A centrifuge's lid is held shut by a sliding bolt, and this part guides that bolt. Positions are from the bolt's axis, at the machine's centre plane.

- Bolt: 4.9 mm round, sliding 4.5 mm to the right. Shot, its tip stands 6.5 mm left of centre.
- The lid's striker reaches to 3 mm left of centre, and lifts the bolt there with up to 130 N. A wider part of it hangs 13 mm above the axis.
- A 2 mm cross pin in the bolt, its left side at centre, must come to rest against this part. The bolt's spring, 7 mm across, pushes from 12.5 mm right.
- Mounting: a flat steel face 8 mm behind the axis, with two M3 studs 6.25 mm right, 7 mm above and 8 mm below.
- A solenoid plunger begins 15.5 mm right. The housing wall is 10 mm in front.
- A release cord runs 6 mm below the axis, out to the right through an eyelet with a 2.5 mm shank.
- 2,000 a year.

Two guides in one piece keep the bolt straight, so I bend a channel from 1.5 mm galvanised sheet: a back on the studs and two ears, open to the front for pin, washer and spring. The ears' inner faces lie at 0 and 12.5 mm. The left one stops the cross pin and the right one backs the spring.

Bending would spoil the line of holes cut beforehand, so the two 5 mm guide holes are reamed through both ears afterwards. They leave the bolt 0.1 mm of play.

With 130 N at the bolt's very tip, 5.75 mm from the middle of the left ear, and the guides 14 mm apart, that ear takes 130 × 19.75 / 14 = 183 N. On 4.9 × 1.5 mm this is 25 MPa. The ears load in their own plane, where they are stiff.

The channel is 23 mm tall and ends 11 mm above the axis, 2 mm under the striker's wide part. Only the right ear has the eyelet's hole.

The model, in build123d:

```python
"""Lock frame. Its two reamed holes guide the bolt, and take the pull of the lid.

The origin is at bench level on the machine's upright centre line, with x to the right, y to the back and z up.
The bolt's axis lies along x, at y = LOCK_Y and z = BOLT_Z.
"""

from math import radians, tan
from build123d import *

SIDES = (-1, 1)
ON_FLOOR = (Align.CENTER, Align.CENTER, Align.MIN)
LOCK_Y = -208
BOLT_Z = 143
GUIDE_D = 5
WEB_Y = -200
FRAME_T, FRAME_X, FRAME_Y, FRAME_Z = 1.5, (-1.5, 14), -214, (131, 154)
FRAME_STUDS = [(sum(FRAME_X) / 2, z) for z in (FRAME_Z[0] + 4, FRAME_Z[1] - 4)]
CORD_Z = BOLT_Z - 6
BUSH_D = 2.5


def strip(points, t, *radii):
    """The section of a wall of thickness t along a centre line whose corners have these radii."""
    points = [Vector(p) for p in points]
    ways = [(b - a).normalized() for a, b in zip(points, points[1:])]
    across = [Vector(-w.Y, w.X) * (t / 2) for w in ways]
    with BuildSketch() as s:
        with BuildLine():
            for side in SIDES:
                here = points[0] + across[0] * side
                for k, r in enumerate(radii):
                    reach = r * tan(radians(ways[k].get_angle(ways[k + 1])) / 2)
                    start = points[k + 1] - ways[k] * reach + across[k] * side
                    Line(here, start)
                    here = points[k + 1] + ways[k + 1] * reach + across[k + 1] * side
                    TangentArc(start, here, tangent=ways[k])
                Line(here, points[-1] + across[-1] * side)
            for k in (0, -1):
                Line(points[k] - across[k], points[k] + across[k])
        make_face()
    return s.sketch


def holes(places, d, plane=Plane.XY, depth=400):
    """Holes from a plane, along its normal."""
    with Locations(plane), Locations(*places):
        Cylinder(d / 2, depth, align=ON_FLOOR, mode=Mode.SUBTRACT)


def level(z):
    return Plane.XY.offset(z)


def facing(y):
    """An upright plane whose normal points to the front; places on it are (x, z)."""
    return Plane.XZ.offset(-y)


y, (x0, x1) = WEB_Y - FRAME_T / 2, (FRAME_X[0] + FRAME_T / 2, FRAME_X[1] - FRAME_T / 2)
with BuildPart() as p:
    with BuildSketch(level(FRAME_Z[0])):
        add(strip([(x0, FRAME_Y), (x0, y), (x1, y), (x1, FRAME_Y)], FRAME_T, *[1.3 * FRAME_T] * 2))
    extrude(amount=FRAME_Z[1] - FRAME_Z[0])
    holes(FRAME_STUDS, 3.2, facing(WEB_Y), FRAME_T)
    holes([(LOCK_Y, BOLT_Z)], GUIDE_D, Plane.YZ.offset(-50))
    holes([(LOCK_Y, CORD_Z)], BUSH_D, Plane.YZ.offset(8))

result = p.part
```
